Design the pin that joins a hydraulic cylinder's eye to its fork. The machine, a plate flipper, has four such joints, so 160 pins a year.

The fork has two 19 mm plates, 169 mm over their outer faces, with 50 mm bores in line. The eye sits midway: 50 mm wide, with a greased bronze bush of 50 mm bore. Working load is 95 kN, peak 108 kN, and the eye swings through up to 70° on every turn. The pin must not turn in the fork, or the bores will wear.

On one outer face stands a fixed block, 9.5 mm high and 36 mm long, its flat side 26.5 mm from the axis. On the other side comes a cap, 60 mm across and 10 mm thick, with an M12 × 30 countersunk screw. It must not squeeze the fork. Fitters pull the pin from the block's side. Grit is everywhere.

Bending governs. Half of 108 kN acts on each side, 62.5 mm between the fork plate's middle and the middle of half the eye: 3.4 kN m. On a 49.8 mm shank that is about 280 MPa, which tempered 42CrMo4 carries well. The pin is turned from bar and hard-chromed against grit and the rubbing bush.

The 60 mm head is 10 mm thick and has a flat milled 26 mm from the axis. It meets the block after 0.5 mm, so the pin can't turn. Only the cap keeps it from sliding out, so the cap's screw goes in with thread lock.

The shank is 170.5 mm long, 1.5 mm more than the fork. The cap therefore seats on the pin's end and leaves the fork unclamped. An M12 thread 26 mm deep takes the 20 mm of screw that passes the cap. The shank is 0.2 mm under the bores and chamfered by 1 mm, so it goes in by hand. Under the head is a 49 mm relief, 3 mm long.

The part in OpenSCAD (millimetres):

```openscad
// Cylinder pin. Its head stands on z = 0.

$fn = 96;

T19 = 19.05;
CAP_T = 10;
CAP_SCREW = 12;
CAP_TAP = 26;
LEAD_IN = 1;
LUG_SPAN = 150;
PIN_D = 50;
PIN_HEAD = 60;
PIN_PLAY = 0.2;
PIN_FLAT = 26;
PIN_GRIP = LUG_SPAN + T19;
PIN_FLOAT = 1.5;  // the cap seats on the pin's end, and doesn't bend the fork
PIN_RELIEF = [PIN_D - 1, 3];  // diameter, length
eps = 0.01;

module pin_body() {
    r = (PIN_D - PIN_PLAY) / 2;
    end = -PIN_GRIP - PIN_FLOAT;
    rotate_extrude()
        polygon([
            [0, end],
            [r - LEAD_IN, end],
            [r, end + LEAD_IN],
            [r, -PIN_RELIEF[1]],
            [PIN_RELIEF[0] / 2, -PIN_RELIEF[1]],
            [PIN_RELIEF[0] / 2, 0],
            [PIN_HEAD / 2, 0],
            [PIN_HEAD / 2, CAP_T - LEAD_IN],
            [PIN_HEAD / 2 - LEAD_IN, CAP_T],
            [0, CAP_T]
        ]);
}

module pin() {
    difference() {
        pin_body();

        // flat on the head
        translate([PIN_FLAT, -PIN_HEAD / 2, -eps])
            cube([PIN_HEAD, PIN_HEAD, CAP_T + 2 * eps]);

        // tapped hole for the cap's screw
        translate([0, 0, -PIN_GRIP - PIN_FLOAT - eps])
            cylinder(d = CAP_SCREW, h = CAP_TAP + eps);
    }
}

pin();
```
